This tube throttles the liquid R134a in a 500 W chiller from about 12 to 2 bar, at roughly 3.3 g/s (500 W / 150 J/g).

Origin: the drier's outlet mouth, in mm, x right, y back, z up. It faces down, bore 2.1. The evaporator's inlet fitting has its mouth at (22.1, -54, 344), facing up, bore 2.1. Hot gas enters that fitting from the side, 10 below the mouth. Release the liquid beyond it, in the evaporator's 8 mm bore, which begins 23 below the mouth.

On the way, pass the shelf's 8 mm hole at (-15.9, -28, 170). Three 6.35 lines are near:
- one along y at x -15.9, z -39.3, which may support you
- one along y at x -15.9, z 125
- one from (-15.9, -55, 110) to (0, 0, 110)

The cabinet's side is at x -28.7, the fan at x 17. Above the shelf, the tank's foam reaches out to x -7.9 and up to z 320. Volume: 1,500 a year.

A long, fine bore makes the pressure drop without a moving part. I chose copper tube of 2 mm with a 1.1 mm bore, 1,330 mm long. The length is an estimate, to be settled by test.

The route from drier to evaporator uses up only about 470 mm. The other 858 mm are wound into 6.5 turns of 42 mm diameter beside the drier's outlet. A pitch of 2.5 mm leaves 0.5 mm between turns. The coil's underside just touches the liquid line below, so it can be tied down there and doesn't swing.

From the coil the tube rises and leans 16 mm inwards, past the two upper lines, then returns to the shelf's hole. Above the tank it turns over and enters the fitting from the top. It ends 26 mm below the mouth, 3 mm inside the evaporator's own bore, so the liquid comes out beyond the hot gas inlet.

The single bends have a radius of 6 mm, three diameters.

The part in CadQuery (millimetres):

```python
"""Capillary, drawn in the chiller's own coordinates.

The drier's outlet mouth, the brief's origin, lies here at (-110.12, 290, 100); the axes point the same ways.
"""

from math import cos, radians, tan
import cadquery as cq

Y = cq.Vector(0, 1, 0)
Z = cq.Vector(0, 0, 1)
LEFT, RIGHT = -1, 1
T = 1.21
SHELF_Z = 270
LINE = 6.35
FINS = 83
FIN = 0.15
FIN_PITCH = 2.54
FIN_X = -97
FIN_Y = 342
FIN_Z = 156
PLATE_COLLAR = 1.8
TUBE_PITCH, PASSES, SPIGOT = 25.4, 16, 7
PACK = {LEFT: FIN_X, RIGHT: FIN_X + (FINS - 1) * FIN_PITCH + FIN}
PLATE_X = {LEFT: PACK[LEFT] - T, RIGHT: PACK[RIGHT] + PLATE_COLLAR + T}  # the end plates' outer faces
TUBES = [(FIN_Y - (-1) ** k * TUBE_PITCH * cos(radians(30)) / 2, FIN_Z + ((PASSES - 1) / 2 - k) * TUBE_PITCH / 2) for k in range(PASSES)]
LINE_X = -126
DRIER_D = 19
DRIER_L = 90
DRIER_CLIP = 1.2
DRIER_TOP = cq.Vector(PLATE_X[LEFT] - T - DRIER_CLIP - DRIER_D / 2, 290, 190)  # its outlet points down
COIL_X = -18
COIL_R = 70
INNER_R = 48
TAIL_Y = 236
TAIL_TOP = 428
CAPILLARY, CAPILLARY_WALL, LOOP_R, LOOP_PITCH, LOOPS, CAPILLARY_R, CAPILLARY_Y, CAPILLARY_TOP = 2, 0.45, 21, 2.5, 6.5, 6, 262, 454
TEE_AT = cq.Vector(LINE_X, 172, 225)
TAILS = [cq.Vector(x, TAIL_Y, TAIL_TOP) for x in (COIL_X - COIL_R, COIL_X + INNER_R)]
LOOP_FOOT = TUBES[-1][1] + (LINE + CAPILLARY) / 2  # the capillary's coil is tied down on the liquid line
LOOP_END = cq.Vector(DRIER_TOP.x - LOOPS * LOOP_PITCH, DRIER_TOP.y - 2 * LOOP_R, LOOP_FOOT + LOOP_R)
CAPILLARY_LEGS = [[DRIER_TOP - Z * (DRIER_L - SPIGOT), (DRIER_TOP.x, DRIER_TOP.y, LOOP_END.z)], (-Y, LOOP_R, LOOP_PITCH, LOOPS),
                  [LOOP_END, LOOP_END + Z * LOOP_R, (DRIER_TOP.x, CAPILLARY_Y, TEE_AT.z), (LINE_X, CAPILLARY_Y, SHELF_Z - 15), (LINE_X, CAPILLARY_Y, CAPILLARY_TOP),
                   (TAILS[0].x, TAIL_Y, CAPILLARY_TOP), TAILS[0] - Z * (SPIGOT + 3)]]


def tube(run, d, wall, radius):
    """A tube along a run, its corners bent at a radius."""
    run = [cq.Vector(p) for p in run]
    edges = []
    end = run[0]
    for before, corner, after in zip(run, run[1:], run[2:]):
        into, out = (corner - before).normalized(), (after - corner).normalized()
        setback = radius * tan(into.getAngle(out) / 2)
        bend_start = corner - into * setback
        if (bend_start - end).Length > 0.01:
            edges.append(cq.Edge.makeLine(end, bend_start))
        end = corner + out * setback
        edges.append(cq.Edge.makeTangentArc(bend_start, into, end))
    edges.append(cq.Edge.makeLine(end, run[-1]))
    return (
        cq.Workplane(cq.Plane(origin=run[0], normal=run[1] - run[0]))
        .circle(d / 2)
        .circle(d / 2 - wall)
        .sweep(cq.Wire.assembleEdges(edges), transition="transformed")
    )


d = CAPILLARY
wall = CAPILLARY_WALL
bend = CAPILLARY_R
inlet, (toward, radius, pitch, turns), outlet = CAPILLARY_LEGS

start = cq.Vector(inlet[-1])
heading = (start - cq.Vector(inlet[-2])).normalized()
frame = cq.Plane(origin=start + toward * radius, xDir=-toward, normal=heading.cross(toward))
path = cq.Wire.makeHelix(pitch, pitch * turns, radius).moved(frame.location)

coil = (
    cq.Workplane(cq.Plane(origin=start, normal=heading))
    .circle(d / 2)
    .circle(d / 2 - wall)
    .sweep(path, isFrenet=True, transition="transformed")
)

result = coil.union(tube(inlet, d, wall, bend)).union(tube(outlet, d, wall, bend))
```
